- Closes the top of a 1U fibre enclosure and gives its rear door something to shut against.
- Datum: x = 0 at mid-width, y = 0 at the front edge, z = 0 under the box. The body is 447 wide and 411 deep.
- Side walls end at z = 42.5, with M2.5 threads at x ±215, y 110 and 362. The next unit starts at z = 44.45.
- Rear door: hinge axis at y 417, z 3.8; shut, its ribs stop at y 413. Its hooks catch an edge at x ±212.5, z 24 to 29, up to 2.3 mm thick. Lying level, its lower edge reaches y 413.3, and it must not shift further forward out of its hinges.
- Optional lock cams need 20 x 4 openings at x 0, y 10.7 and 402.5.
- Trunk ducts up to 38.1 mm may enter from above at the rear, with cable ties nearby.
- The box is earthed, and the cover must be bonded to it through its screws.
- Light handling loads, dry room, low mass wanted. 5,000 a year.

The top is a nearly flat lid, so I use 1.21 mm DC01, turret punched, bent and powder coated. Going to 1.5 mm would add over 0.4 kg. Countersinks for M2.5 heads keep the top flush at z = 43.7. They are masked from the powder, so that the screws bond the cover to the earthed box.

Everything the rear door needs is bent down from the rear edge. Two 9 mm tabs start at x = 212.5 and reach down to z = 23, below the hooks. Two 10 mm posts at x = 60 reach down to z = 0.5. All four rear faces are at y = 413, so the tabs stop the shut door and the posts leave only 0.3 mm behind its edge when it lies level. It can't leave its hinges.

Each duct gets a U-shaped knockout, 39 mm wide inside 1.6 mm slits, held by small webs. Twisted out, it leaves 42.2 mm for duct and grommet. A 12 x 10 hole takes the prying tool. Two bridges sunk 3 mm below the sheet take cable ties without rising above the top.

The part in FreeCAD (millimetres):

```python
"""Cover."""

import math

import FreeCAD as App
import Part
from FreeCAD import Vector

WIDTH, HEIGHT, DEPTH = 447, 43.7, 411
SHEET_T = 1.52
COVER_T, COVER_R = 1.21, 0.8  # 18 gauge
COVER_BEND = COVER_T + COVER_R
SIDE = WIDTH / 2
SLIT = 1.6  # reliefs and knockout slits
PLAY, FIT = 0.5, 0.1  # between painted faces, and in moulded seats
FLOOR_LOW = SHEET_T + 1
FLOOR_TOP = FLOOR_LOW + SHEET_T
BAYS = 4
BAY = 106
BAY_ROOM = BAYS * BAY / 2 + PLAY  # inner edge of the keeper tabs, which the rear door's hooks catch
TAB_YS = (110, 362)
SCREW_X = SIDE - 8.5
WEB = 1.6
COVER_CORNER = 2
SCREW_HEAD = 5.6
COVER_HOLE = 3.8
LOOP_X, LOOP_Y, LOOP = 65, 383, (30, 8, 3)  # sunk bridges for cable ties
TOP_ENTRY_X, TOP_PRY_Y, TOP_PRY = 151, 371, (12, 10)
TOP_ENTRY_Y, TOP_ENTRY_W = 376, 39  # knockout round that pry hole, for ducts up to 38.1 in a grommet
KEEPER = (BAY_ROOM, 9, 23)  # x, width and lower end of the tab that a rear latch reaches behind
POST = (60, 10, PLAY)  # the same of the post that backs the rear door and keeps it in its curls
CURL_R = 2.25
DOOR_T = 3
LATCH_T = 2
LATCH_PLAY = 0.25
RIB_H = LATCH_T + 2 * LATCH_PLAY
DOOR_STOP = DOOR_T / 2 + RIB_H
FRONT_HINGE = (2 * FIT - DOOR_STOP, FLOOR_TOP + CURL_R)
REAR_HINGE = (DEPTH + COVER_BEND + DOOR_STOP, SHEET_T + CURL_R)
CAM_REACH, CAM_SLOT = 16 - DOOR_T / 2, (20, 4)  # slots in the cover for the cams of 16 mm locks
CAM_YS = (FRONT_HINGE[0] + CAM_REACH, REAR_HINGE[0] - CAM_REACH)


def angle(x, corner, to_u, to_v, t, r):
    """Section of a square bend, from its outer corner to the ends of both legs."""
    u, v = corner
    bend = t + r
    outer_mid = Vector(x, u - bend + bend * math.sqrt(0.5), v - bend + bend * math.sqrt(0.5))
    inner_mid = Vector(x, u - bend + r * math.sqrt(0.5), v - bend + r * math.sqrt(0.5))
    p1 = Vector(x, to_u, v)
    p2 = Vector(x, u - bend, v)
    p3 = Vector(x, u, v - bend)
    p4 = Vector(x, u, to_v)
    p5 = Vector(x, u - t, to_v)
    p6 = Vector(x, u - t, v - bend)
    p7 = Vector(x, u - bend, v - t)
    p8 = Vector(x, to_u, v - t)
    edges = [
        Part.LineSegment(p1, p2).toShape(),
        Part.Arc(p2, outer_mid, p3).toShape(),
        Part.LineSegment(p3, p4).toShape(),
        Part.LineSegment(p4, p5).toShape(),
        Part.LineSegment(p5, p6).toShape(),
        Part.Arc(p6, inner_mid, p7).toShape(),
        Part.LineSegment(p7, p8).toShape(),
        Part.LineSegment(p8, p1).toShape(),
    ]
    return Part.Face(Part.Wire(edges))


def bridge(length, width, rise, t):
    """A strap along x, lanced up from a sheet whose underside is z = 0."""
    foot, top, ramp = length / 2, length / 2 - rise, t / 5
    half = [(top - ramp, rise), (foot - ramp, 0), (foot + ramp, 0), (foot + ramp, t), (top + ramp, rise + t)]
    points = half + [(-x, z) for x, z in reversed(half)]
    outline = Part.makePolygon([Vector(x, -width / 2, z) for x, z in points + points[:1]])
    return Part.Face(outline).extrude(Vector(0, width, 0))


def round_end(length, width, t):
    """A plate along x from a round end centred on the origin."""
    r = width / 2
    edges = [
        Part.Arc(Vector(0, r, 0), Vector(-r, 0, 0), Vector(0, -r, 0)).toShape(),
        Part.LineSegment(Vector(0, -r, 0), Vector(length, -r, 0)).toShape(),
        Part.LineSegment(Vector(length, -r, 0), Vector(length, r, 0)).toShape(),
        Part.LineSegment(Vector(length, r, 0), Vector(0, r, 0)).toShape(),
    ]
    return Part.Face(Part.Wire(edges)).extrude(Vector(0, 0, t))


def entry_slits(y, width, t):
    """The two slits round a knockout that runs along x from its round end at y; webs stay at its tip and at the rear edge."""
    reach = DEPTH - y
    tip_web = Part.makeBox(HEIGHT, WEB, t, Vector(-HEIGHT, -WEB / 2, 0))
    outer = round_end(reach - WEB, width + 2 * SLIT, t)
    inner = round_end(reach - WEB, width, t)
    return outer.cut(inner).cut(tip_web)


cover = Part.makeBox(SIDE, DEPTH, COVER_T, Vector(0, 0, HEIGHT - COVER_T))
corner_mid = Vector(SIDE, 0, HEIGHT - COVER_T / 2)
cover = cover.makeFillet(COVER_CORNER, [e for e in cover.Edges if e.CenterOfMass.isEqual(corner_mid, 1e-6)])

cover = cover.cut(
    entry_slits(TOP_ENTRY_Y, TOP_ENTRY_W, COVER_T)
    .rotated(Vector(0, 0, 0), Vector(0, 0, 1), 90)
    .translated(Vector(TOP_ENTRY_X, TOP_ENTRY_Y, HEIGHT - COVER_T))
)

for y in TAB_YS:
    cover = cover.cut(Part.makeCylinder(COVER_HOLE / 2, COVER_T, Vector(SCREW_X, y, HEIGHT - COVER_T)))
    cover = cover.cut(
        Part.makeCone(SCREW_HEAD / 2, 0, SCREW_HEAD / 2, Vector(SCREW_X, y, HEIGHT), Vector(0, 0, -1))
    )

openings = [(TOP_ENTRY_X, TOP_PRY_Y, TOP_PRY), (LOOP_X, LOOP_Y, LOOP[:2])]
openings += [(0, y, CAM_SLOT) for y in CAM_YS]
for x, y, (length, width) in openings:
    cover = cover.cut(
        Part.makeBox(length, width, COVER_T, Vector(x - length / 2, y - width / 2, HEIGHT - COVER_T))
    )

cover = cover.fuse(
    bridge(*LOOP, COVER_T)
    .rotated(Vector(0, 0, 0), Vector(1, 0, 0), 180)
    .translated(Vector(LOOP_X, LOOP_Y, HEIGHT))
)
for x, width, low in KEEPER, POST:
    section = angle(x, (DEPTH + COVER_BEND, HEIGHT), DEPTH - SLIT, low, COVER_T, COVER_R)
    cover = cover.fuse(section.extrude(Vector(width, 0, 0)))

result = cover.fuse(cover.mirror(Vector(0, 0, 0), Vector(1, 0, 0))).removeSplitter()
Part.show(result)
```
